At each track end of a pallet conveyor curve, a belt drive sits in an overhanging head. This part is the head's lower body. Positions are from the shaft's axis at mid-width.

- Frame face: 65 mm behind the axis. Two M8 screws on the centre line, 15.5 below and 14.5 above, each in a 10 mm dowel sleeve that enters 3 mm. They are driven from the free end.
- Two bearing cheeks, from 13.5 to 34.6 mm each side, lowered in with the shaft. Their tongues taper from 74 mm wide at 29 above to 70 mm at 35 below. M5 screws from above at ±45 along, ±25 across, 13 mm deep.
- Belt and wheel: 25 mm wide, reaching 37.2 below.
- Track connectors: M8 slot nuts, 10 mm system, underneath at ±52; mounting level 40 below.
- Load: 260 N upward, 155 mm from the frame face.
- 2,400 a year.

The drive must drop in complete, so the housing is a tub, open above, with a tapered window in each side for a cheek's tongue. The windows leave 0.4 mm round the tongues, and their mouths are widened to lead them in.

With 2,400 a year, die-casting in A380 pays for its tool. Walls are 3 mm, and inside and outside lean for draft, except the two end faces: these stand upright, and slides in the tool form them with their recesses. The floor is 2 mm, which leaves 0.8 mm under the belt. Corner pillars take the cheek screws and are cored from below to avoid thick lumps.

At the frame end a 5 mm pad takes the M8 screws, in holes of 10.03 mm that slide over the sleeves. The free end has 9 mm holes in line, for the key. The lower screw sees about 820 N. The T-slots are milled into solid blocks.

Each end also has four 6 mm holes and two shallow oblong recesses.

The part in CadQuery (millimetres):

```python
"""Head housing."""

from math import atan2, cos, degrees, radians, sin
import cadquery as cq

SHAFT_Z = 70
CLEAR = {3: 3.4, 4: 4.5, 5: 5.5, 6: 6.6, 8: 9}  # clearance holes, ISO 273 medium
BEAM_W = 45
BEAM_Z = 32
SLOT_W = 10.2
SLOT_LIP = 6
SLOT_ROOM = 20
SLOT_DEPTH = 12.5
CORE_LEVELS = (22.5, 52.5)
PILOT_SLIP = 10.03
HEAD_L, HEAD_W, HEAD_BEVEL = 130, 69.2, 18
HEAD_END, HEAD_SIDE = HEAD_L / 2, HEAD_W / 2
HEAD_BOTTOM = -40
SEAM = 29
TONGUE_TOP_W, TONGUE_W, TONGUE_DROP, TONGUE_R, TONGUE_GAP = 74, 70, 35, 8, 0.4
SEAM_CORNER = 2
HEAD_WALL, HEAD_FLOOR, OUTER_LEAN, INNER_LEAN = 3, 2, 1, 1.6
CAST_DRAFT = 2.5
CORE_DRAFT = 1.3
CAST_STOCK, CAST_R, CAST_FILLET = 0.3, 1, 0.8
PAD_T = 5
PAD_W = 15
CHEEK_TAP = 12
PILLAR_D, PILLAR_CORE_D = 13.5, 12
NUT_SLOT_END = 43
NUT_BLOCK_TOP = HEAD_BOTTOM + SLOT_DEPTH + HEAD_WALL
MOUNT_LEVELS = [BEAM_Z + level - SHAFT_Z for level in CORE_LEVELS]
END_HOLE_D, END_HOLE_Y, END_HOLE_LEVELS = 6, 17, (0, -24)
DIMPLE_L, DIMPLE_W, DIMPLE_DEPTH, DIMPLE_Y, DIMPLE_Z = 7, 3.5, 1.5, 11, 23.5  # two oblong recesses in each end face
CHEEK_IN = 13.5
SCREW_Y = 25
CHEEK_SCREW_X = 45


def polar(radius, angle):
    return cq.Vector(radius * cos(radians(angle)), radius * sin(radians(angle)))


END_HOLES = [(y, z) for y in (-END_HOLE_Y, END_HOLE_Y) for z in END_HOLE_LEVELS]


def symmetric(*half):
    """The corners of a polygon from its right half."""
    return [cq.Vector(x, y) for x, y in [*half, *[(-x, y) for x, y in reversed(half)]]]


def head_plan(end=0.0, side=0.0):
    """The head's octagon, drawn in at its ends and at its sides."""
    x, y, flat = HEAD_END - end, HEAD_SIDE - side, HEAD_END - HEAD_BEVEL
    nose = y - (HEAD_SIDE - BEAM_W / 2) * (x - flat) / HEAD_BEVEL
    return cq.Wire.makePolygon(symmetric((flat, -y), (x, -nose), (x, nose), (flat, y)), close=True)


def tongue_outline(gap=0.0):
    corners = symmetric((TONGUE_W / 2 + gap, -TONGUE_DROP - gap), (TONGUE_TOP_W / 2 + gap, SEAM))
    return cq.Sketch().face(cq.Wire.makePolygon(corners, close=True)).vertices("<Y").fillet(TONGUE_R + gap)


def ruled_loft(lower, bottom, upper, top):
    """A solid with straight flanks between two outlines at their levels."""
    wires = [lower.translate(cq.Vector(0, 0, bottom)), upper.translate(cq.Vector(0, 0, top))]
    return cq.Workplane(obj=cq.Solid.makeLoft(wires, True))


def housing_skin():
    return ruled_loft(head_plan(side=OUTER_LEAN), HEAD_BOTTOM, head_plan(), SEAM)


def housing_room(lean):
    """The housing's inside at one level: a pillar for a cheek screw in each corner, and a pad for the mounting screws at each end."""
    bevel = degrees(atan2(HEAD_BEVEL, HEAD_SIDE - BEAM_W / 2))
    centre, radius = cq.Vector(CHEEK_SCREW_X, SCREW_Y), PILLAR_D / 2 + lean
    flanks = [centre + polar(radius, bevel - 90), centre + polar(radius, 180)]
    pillar = (
        cq.Workplane()
        .polyline([flanks[0], flanks[0] + polar(PILLAR_D, bevel), flanks[1] + polar(PILLAR_D, 90), flanks[1]])
        .threePointArc(centre + polar(radius, -90), flanks[0])
        .wire()
        .val()
    )
    pillars = [pillar, pillar.mirror("XZ")]
    pillars += [p.mirror("YZ") for p in pillars]
    pads = (
        cq.Workplane()
        .rarray(HEAD_L, 1, 2, 1)
        .rect(2 * (PAD_T + CAST_STOCK + lean), PAD_W + 2 * lean)
        .vals()
    )
    plan = cq.Face.makeFromWires(head_plan(HEAD_WALL + lean, HEAD_WALL + lean))
    room = plan.cut(*[cq.Face.makeFromWires(wire) for wire in pillars + pads]).Faces()[0]
    corners = [v for v in room.Vertices() if abs(v.Y) > flanks[1].y + 1 or abs(v.X) > flanks[0].x + 1]
    return room.fillet2D(CAST_R, corners).outerWire()


def end_slots(width, level, height, taper=0):
    """Round-ended slots that run in from both ends of the head."""
    return (
        cq.Workplane("XY", origin=(0, 0, level))
        .rarray(HEAD_L, 1, 2, 1)
        .slot2D(2 * (HEAD_END - NUT_SLOT_END) + width, width)
        .extrude(height, taper=taper)
    )


def housing_core():
    """The hollow of the casting."""
    floor = HEAD_BOTTOM + HEAD_FLOOR
    core = ruled_loft(housing_room(INNER_LEAN), floor, housing_room(0), SEAM)
    core = core.faces("<Z").edges().fillet(CAST_FILLET)
    # blocks round the T-slots
    return core.cut(end_slots(SLOT_ROOM + 2 * HEAD_WALL, floor, NUT_BLOCK_TOP - floor, CAST_DRAFT))


def housing_casting():
    """The housing before its slots and holes: a tub with a window for each cheek."""
    window = TONGUE_TOP_W / 2 + TONGUE_GAP
    housing = housing_skin().cut(housing_core())
    for side in (1, -1):
        housing = housing.cut(
            cq.Workplane("XZ", origin=(0, side * CHEEK_IN, 0))
            .placeSketch(tongue_outline(TONGUE_GAP))
            .extrude(-side * HEAD_SIDE)
        )
    lead_in = symmetric((window - SEAM_CORNER, SEAM - 2 * SEAM_CORNER), (window + SEAM_CORNER, SEAM))
    housing = housing.cut(cq.Workplane("XZ").polyline(lead_in).close().extrude(HEAD_W, both=True))
    pillar_cores = (  # the pillars are cored from below
        cq.Workplane("XY", origin=(0, 0, HEAD_BOTTOM))
        .rarray(2 * CHEEK_SCREW_X, 2 * SCREW_Y, 2, 2)
        .circle(PILLAR_CORE_D / 2)
        .extrude(SEAM - HEAD_BOTTOM - CHEEK_TAP, taper=CORE_DRAFT)
    )
    return housing.cut(pillar_cores)


def end_dimples():
    return (
        cq.Workplane("YZ", origin=(HEAD_END, 0, 0))
        .pushPoints([(-DIMPLE_Y, DIMPLE_Z), (DIMPLE_Y, DIMPLE_Z)])
        .slot2D(DIMPLE_L, DIMPLE_W)
        .extrude(-DIMPLE_DEPTH, taper=3 * CAST_DRAFT)
    )


housing, dimples = housing_casting(), end_dimples()
housing = housing.cut(dimples).cut(dimples.rotate((0, 0, 0), (0, 0, 1), 180))
housing = housing.cut(
    cq.Workplane("XY", origin=(0, 0, NUT_BLOCK_TOP + 1))
    .rect(HEAD_L - 2 * PAD_T, 1.5 * PAD_W)
    .extrude(SEAM - NUT_BLOCK_TOP)
)
for width, start in ((SLOT_W, 0), (SLOT_ROOM, SLOT_LIP)):  # 10 mm slots under both ends
    housing = housing.cut(end_slots(width, HEAD_BOTTOM + start, SLOT_DEPTH - start))
for side, mount in ((1, CLEAR[8]), (-1, PILOT_SLIP)):
    end_face = cq.Plane(origin=(side * HEAD_END, 0, 0), xDir=(0, side, 0), normal=(side, 0, 0))
    housing = housing.cut(
        cq.Workplane(end_face)
        .pushPoints([(0, z) for z in MOUNT_LEVELS])
        .circle(mount / 2)
        .pushPoints(END_HOLES)
        .circle(END_HOLE_D / 2)
        .extrude(-PAD_T - 2)
    )
housing = housing.cut(
    cq.Workplane("XY", origin=(0, 0, SEAM))
    .rarray(2 * CHEEK_SCREW_X, 2 * SCREW_Y, 2, 2)
    .circle(5 / 2)
    .extrude(-CHEEK_TAP - 1)
)

result = housing
```
